The aircraft's upper shell, 1 mm thick, has a large opening for battery and parachute. Design the piece that seats the lid's seal along its front and sides, back to y 564, where other pieces carry on.

Datum: nose, centreline, chord plane. Half the opening runs through (x, y) = (95, 258), (95, 293), (67, 293), (58, 571), with corners rounded to 9. The shell's outer face stands at z 60.6, 57.0 and 54.3 on the centreline at y 280, 377 and 469; at x 61 it is 50.8, 45.6 and 37.8 at y 290, 382 and 468; at x 95 about 42.

The lid closes flush and is 1.2 thick. Its foam strip, 3 x 3, lies between 1.3 and 4.3 inside the opening's edge and is squeezed by 1 mm at 5 kPa. Frames below stop 4.23 under the outer face. Outdoors, -10 to +40 °C. 150 a year.

The seat's depth follows from the lid: 1.2 mm of lid plus 2 mm of squeezed foam puts it 3.2 mm under the outer face. The ledge is 1 mm thick, so it ends at 4.2 and just passes over the frames.

It reaches 5 mm into the opening, which carries the whole foam strip with 0.7 mm to spare. The foam presses with 5 kPa x 3 mm = 15 N per metre, a trifle for a 1 mm ledge. Outside the opening a 5 mm flange, about 3.2 thick, is bonded under the shell and stiffens its cut edge.

The piece follows a doubly curved skin and has a step all along it. Powder-printed PA12 gives that in one piece without a mould. It is a U, open at the rear, where the next pieces take over the ledge.

The part in CadQuery (millimetres):

```python
"""Lid frame. The lid's rebate, back to the rear web."""

import cadquery as cq

PLAN = [  # x, leading edge y, trailing edge y
    (0, 0, 663), (6, 0, 663), (17, 2, 663), (29, 6, 663), (39, 11, 663), (44, 14, 663),
    (50, 18, 660), (60, 26, 652), (76, 41, 639), (95, 69, 629), (114, 121, 622), (132, 196, 618),
    (160, 247, 615), (204, 286, 615), (260, 319, 620), (320, 351, 629), (358, 371, 635), (380, 383, 638),
]
EDGE = 0.9  # half the trailing edge's thickness
CHORD_STATIONS = (0, 0.001, 0.02, 0.07, 0.16, 0.28, 0.42, 0.57, 0.71, 0.83, 0.93, 1)  # shares of the chord
TOP = [  # heights over the chord plane: a row for each station of PLAN
    (0, 13.5, 26, 40.5, 59, 64.5, 60.5, 57, 53.5, 54.5, 56, 46), (0, 13.5, 26, 40.5, 59, 64.5, 60.5, 57, 53.5, 54.5, 56, 46),
    (0, 13, 25.5, 40, 58, 64, 59.5, 56.5, 54, 52.5, 55, 46), (0, 12.5, 25, 38.5, 55.5, 62.5, 58, 54.5, 52, 47, 55.5, 32.5),
    (0, 12, 24, 37, 53.5, 60.5, 56, 52, 48, 39.5, 43, 13), (0, 12, 23.5, 36, 52, 59, 55, 50.5, 45.5, 36.5, 37.5, EDGE),
    (0, 11.5, 22.5, 35, 50.5, 57.5, 53.5, 49, 42.5, 34, 27, EDGE), (0, 11, 21, 33.5, 47.5, 54, 51.5, 46.5, 38, 30, 14.5, EDGE),
    (0, 10.5, 18.5, 31, 42.5, 47.5, 48, 41.5, 32, 22.5, 8, EDGE), (0, 9.5, 15.5, 27, 34.5, 41, 43.5, 36.5, 27.5, 16.5, 7.5, EDGE),
    (0, 8.5, 13.5, 20.5, 29.5, 36.5, 37.5, 31, 23, 14, 6.5, EDGE), (0, 8, 12.5, 21, 29, 32.5, 31.5, 26, 19, 12.5, 6, EDGE),
    (0, 7.5, 11.5, 21, 25, 27, 26, 21.5, 16.5, 10.5, 5, EDGE), (0, 6, 10, 15.5, 20, 22.5, 22, 18, 12.5, 8, 3.5, EDGE),
    (0, 4.5, 8, 13, 18, 20, 19, 15, 10.5, 6.5, 3, EDGE), (0, 3.5, 6.5, 12, 16.5, 18.5, 17, 14, 10, 6, 2.5, EDGE),
    (0, 3, 6, 11.5, 15.5, 17.5, 16.5, 13.5, 9.5, 5.5, 2.5, EDGE), (0, 3, 6, 11, 15, 17, 16, 13, 9, 5.5, 2.5, EDGE),
]
WALL = 1.0
GLUE = 0.03
HULL_FLOOR = 20
FLANGE = 5
LID_CORNERS = [(95, 258), (95, 293), (67, 293), (58, 571), (34, 573), (16, 598), (16, 700)]
LID_RADIUS = 8
LID_REBATE = 3.2
LID_LEDGE = 5
REAR_WEB_Y = 568


def fair(rows, t):
    """The cubic B-spline over rows, at t from 0 to 1."""
    spans = len(rows) - 3
    k = min(max(int(t * spans), 0), spans - 1)
    knot = lambda i: min(max(i - 3, 0), spans) / spans
    d = list(rows[k:k + 4])
    for r in (1, 2, 3):
        for j in range(3, r - 1, -1):
            a = (t - knot(k + j)) / (knot(k + j + 4 - r) - knot(k + j))
            d[j] = [p + a * (q - p) for p, q in zip(d[j - 1], d[j])]
    return d[3]


def solve(rising, value, low, high):
    """Where a rising function reaches the value."""
    for _ in range(24):
        middle = (low + high) / 2
        low, high = (middle, high) if rising(middle) < value else (low, middle)
    return (low + high) / 2


def steps(start, end, count):
    return [start + (end - start) * k / count for k in range(count + 1)]


def station(x):
    """The net of the upper section at x."""
    u = solve(lambda t: fair(PLAN, t)[0], abs(x), 0, 1)
    (_, nose, tail), heights = fair(PLAN, u), fair(TOP, u)
    return [(nose + s * (tail - nose), z) for s, z in zip(CHORD_STATIONS, heights)]


def skin_points(x, vs, depth):
    """The points of the section at x (v: 0 at the nose, 1 at the tail) that lie depth inside the skin."""
    net, before, after = station(x), station(x - 0.05), station(x + 0.05)
    points = []
    for v in vs:
        y, z = fair(net, v)
        along = [(q - p) / 1e-4 for p, q in zip((y, z), fair(net, v + 1e-4))]
        span = cq.Vector(1, *((q - p) / 0.1 for p, q in zip(fair(before, v), fair(after, v))))
        normal = span.cross(cq.Vector(0, *along)).normalized()
        points.append(cq.Vector(
            x,
            y - depth * (normal.y - span.y * normal.x),
            z - depth * (normal.z - span.z * normal.x),
        ))
    return points


def hull(depth):
    """All of the body that lies more than depth inside the upper skin; it runs on past the chord plane and the tail."""
    vs, floor = [-0.012 - depth / 400, *steps(0, 1, 27), 1.012 + depth / 400], -(HULL_FLOOR + depth)
    sections = []
    for x in BODY:
        points = skin_points(x, vs, depth)
        ends = [points[-1], cq.Vector(x, points[-1].y, floor), cq.Vector(x, points[0].y, floor), points[0]]
        sections.append(cq.Wire.assembleEdges([
            cq.Edge.makeSpline(points, parameters=vs),
            *(cq.Edge.makeLine(a, b) for a, b in zip(ends, ends[1:])),
        ]))
    return cq.Solid.makeLoft(sections)


STATIONS = [fair(PLAN, u)[0] for u in steps(0, 1, 30)]
CENTRE = (*(-x for x in STATIONS[:0:-1]), *STATIONS)
BODY = tuple(x for x in CENTRE if abs(x) < 115)
LID_FRAME_END = REAR_WEB_Y - 4


def both(half):
    """The corners of an outline that is symmetric about x = 0."""
    return [*half, *((-x, y) for x, y in half[::-1])]


def lid_prism(grow=0):
    """The lid's outline, grown and extruded through the upper skin."""
    wire = cq.Wire.makePolygon([cq.Vector(x, y, 0) for x, y in both(LID_CORNERS)], close=True)
    wire = wire.fillet2D(LID_RADIUS + 1, wire.Vertices())
    outline = cq.Workplane("XY").add(wire).toPending()
    if grow:
        outline = outline.offset2D(grow)
    return outline.extrude(100)


# flange and ledge, one layer under the skin
frame = (
    lid_prism(FLANGE)
    .cut(lid_prism(-LID_LEDGE))
    .intersect(cq.Workplane("XY").box(300, LID_FRAME_END, 100, centered=(True, False, False)))
    .intersect(cq.Workplane(obj=hull(WALL + GLUE)))
    .cut(cq.Workplane(obj=hull(LID_REBATE + WALL)))
)

# rebate for the lid
rebate = lid_prism().cut(cq.Workplane(obj=hull(LID_REBATE)))

result = frame.cut(rebate)
```
